Seals a plastic cover onto the cast rim of a drone's electronics bay. Datum: y forward, x = 0 in the middle, mm.

- The sealing line's outer edge runs from (±216, −209) to (±216, −246), (±154, −342) and (±112, −348), with its front edge straight across at y = −209. The front corners have an 18 mm radius.
- With the screws tight, cover and rim are 2 mm apart. The cover's screw posts, 13 mm across, reach the rim at (±66, −221), (±203, −222) and (±70, −354).
- A battery socket rises through the joint: a 76 x 18 plinth centred at (0, −244) on a 92 x 34 head level with the rim. Water lies round it and must stay out.
- Daily hosing, 0 to 45 °C; the cover is light and flexible, and comes off for service.
- 30,000 a year.

A light plastic cover can't press hard between its screws, so the seal must be soft: closed-cell foam, which takes up no water. The sheet is 3 mm thick and closes to the 2 mm gap, a squeeze of one third. The screw posts bottom on the rim and set that squeeze, so nobody can overtighten it.

The band is 7 mm wide and follows the sealing line. Round notches of 13.6 mm clear the posts, and the narrowest foam left beside one is about 4 mm, at the front corners.

At the socket the band widens into a pad, 92 mm across, that runs back to y = −261 and covers the socket's head. A 76 x 18 mm window fits closely round the plinth, so water standing there meets foam on all sides.

It is all one flat piece, cut in a stroke with a steel-rule die, and has no joints to leak.

The model, in build123d:

```python
"""Tail gasket."""

from math import radians, tan
from types import SimpleNamespace
from build123d import *

REAR = SimpleNamespace(way=-1, origin=(180, -282, 620), heading=-32, droop=2, length=792, lean=10.5, twist=4,
                       floor=565, rim=674, inner=-215, outer=-345, half=112, leg_y=-256, seal=19,
                       ears=[(70, -354), (203, -222)], pillar_x=66, board=(190, 100), board_y=-280,
                       posts=[(88, 43), (88, -43)], ports=[(110, -240, 16), (112, -300, 16)])
FRONT = SimpleNamespace(way=1, origin=(195, 358, 519), heading=29, droop=1.5, length=715, lean=8.5, twist=-9,
                        floor=462, rim=570, inner=292, outer=470, half=118, leg_y=330, seal=14,
                        ears=[(100, 478), (210, 300)], pillar_x=60, board=(200, 140), board_y=378,
                        posts=[(93, 63), (93, 0), (93, -63)], ports=[(120, 420, 16)])
RIM_W = 6
PILLAR_IN = 6
SEAM_FREE = 3
SEAM_W = 7
TAIL_Y = -374
TAIL_HALF = 124
TAIL_FOOT = 552
TAIL_DRAFT = 2
TAIL_SEAM = [(240, -329), (112, -348)]  # the gasket's rear edge; behind it the cover's skirt begins
NOSE_PLAN = [(228, 286), (228, 320), (179, 408), (122, 489)]
SOCKET_Y = -244
SOCKET_HEAD = (92, 34)
PLINTH = (76, 18)


def mirrored(points):
    return points + [(-p[0], *p[1:]) for p in reversed(points)]


def cover_screws(end):
    return mirrored([*end.ears, (end.pillar_x, end.inner + end.way * PILLAR_IN)])


def on_z(z):
    return Pos(0, 0, z)


def outline(points, radius=0):
    area = sum(a[0] * b[1] - a[1] * b[0] for a, b in zip(points, points[1:] + points[:1]))
    with BuildSketch() as sketch:
        Polygon(*(points if area > 0 else points[::-1]), align=None)
        if radius:
            fillet(sketch.vertices(), radius)
    return sketch.sketch


def oblong(wide, high, radius=0, at=(0, 0)):
    return outline([(at[0] + x * wide / 2, at[1] + y * high / 2) for x, y in ((1, 1), (-1, 1), (-1, -1), (1, -1))], radius)


def disc(diameter, at=(0, 0)):
    with BuildSketch() as sketch:
        with Locations(at):
            Circle(diameter / 2)
    return sketch.sketch


def prism(sketch, place, height, draft=0, edge=0):
    """The sketch extruded from a place, narrowing by the draft; edge rounds its far end."""
    with BuildPart() as solid:
        extrude(sketch, abs(height), dir=(0, 0, 1), taper=draft)
        if edge:
            fillet(solid.edges().group_by(Axis.Z)[-1], edge)
        if height < 0:
            mirror(about=Plane.XY, mode=Mode.REPLACE)
    return place * solid.part


def pad(*sizes, **more):
    add(prism(*sizes, **more))


def cover_plan(end):
    """A cover's outline at the height of its frame's rim."""
    if end is FRONT:
        return outline(mirrored(NOSE_PLAN), 26)
    lean = (REAR.rim - TAIL_FOOT) * tan(radians(TAIL_DRAFT))
    return outline(mirrored([(216, REAR.inner + RIM_W), (216, -246), (TAIL_HALF + 12, TAIL_Y + lean)]), 18)


def inset(sketch, amount):
    with BuildSketch() as smaller:
        add(sketch)
        if amount:
            offset(amount=-amount)
    return smaller.sketch


def seam_plan(end):
    """What a cover's gasket encloses."""
    with BuildSketch() as plan:
        add(cover_plan(end))
        if end is REAR:
            add(outline(mirrored([(TAIL_SEAM[0][0], 0), *TAIL_SEAM])), mode=Mode.INTERSECT)
    return plan.sketch


end = REAR

with BuildSketch() as blank:
    add(seam_plan(end))
    add(inset(seam_plan(end), SEAM_W), mode=Mode.SUBTRACT)
    add([disc(13.6, at) for at in cover_screws(end)], mode=Mode.SUBTRACT)
    if end is REAR:
        wide, long = SOCKET_HEAD
        add(outline(mirrored([(wide / 2, REAR.inner + 4), (wide / 2, SOCKET_Y - long / 2)]), 4))
        add(oblong(*PLINTH, 3, (0, SOCKET_Y)), mode=Mode.SUBTRACT)
with BuildPart() as gasket:
    pad(blank.sketch, on_z(0), SEAM_FREE)

result = gasket.part
```
